The side beam of a router bed needs the front half of its upright wall. Positions count from the wall's front lower corner.

- It fills the 580 mm between a lower and an upper steel flange, from 0 to 2,550 mm, where the rear half continues.
- A gantry leg rolls along the beam. It puts up to 4.5 kN on the upper flange, 145 mm outside the wall and spread over 400 mm. The wall must bear this without help from other pieces.
- Cross walls join its inner face at 1,000 and 2,000 mm.
- An air service unit hangs on the outer face from two M6 screws, at 435 and 565 mm, both 220 mm up. They reach 9 mm into the wall, and the inside is closed to a spanner.
- An 8 mm air hose passes inward ahead of the first cross wall.
- Dusty workshop, indoors.
- 30 a year.

The load's offset decides the thickness. It bends the wall by 4.5 kN x 145 mm = 650 N m. Over 400 mm of 12.7 mm plate that is 650,000 / (400 x 12.7² / 6) = 60 MPa. Plate of half the thickness would see four times as much, above the 235 MPa yield of S235.

Shear is no concern, at 4,500 / (580 x 12.7) = 0.6 MPa.

The wall is a flat rectangle of 2,550 x 580 mm, laser-cut from S235, which welds well to the flanges. The two M6 holes are tapped straight into the plate, so nobody has to hold nuts inside the bed. The 9 mm of screw finds full thread there.

The air hose gets a 20 mm hole at 300 mm along and 340 mm up. That leaves room for a rubber grommet between the hose and the cut edge.

The model, in CadQuery:

```python
"""Left web, laid flat: from the front lower corner, x runs back along the wall and y runs up it."""

import cadquery as cq

T13 = 12.7


def row(count, pitch, middle=0):
    return [middle + pitch * (k - (count - 1) / 2) for k in range(count)]


BED_L = 5100
FOOT_TOP = 80
WEB_H = 580
BED_MID = BED_L / 2
AIR_HOLE, AIR_HOLE_D = (300, 420), 20
AIR_UNIT_AT, AIR_UNIT_HOLES = (500, 270), row(2, 130)

web = (
    cq.Workplane("XY")
    .box(BED_MID, WEB_H, T13, centered=(False, False, True))
    .faces(">Z")
    .workplane(origin=(0, 0, 0))
    .pushPoints([(AIR_UNIT_AT[0] + u, AIR_UNIT_AT[1] - FOOT_TOP + 30) for u in AIR_UNIT_HOLES])
    .hole(6)
    .faces(">Z")
    .workplane(origin=(0, 0, 0))
    .pushPoints([(AIR_HOLE[0], AIR_HOLE[1] - FOOT_TOP)])
    .hole(AIR_HOLE_D)
)

result = web
```
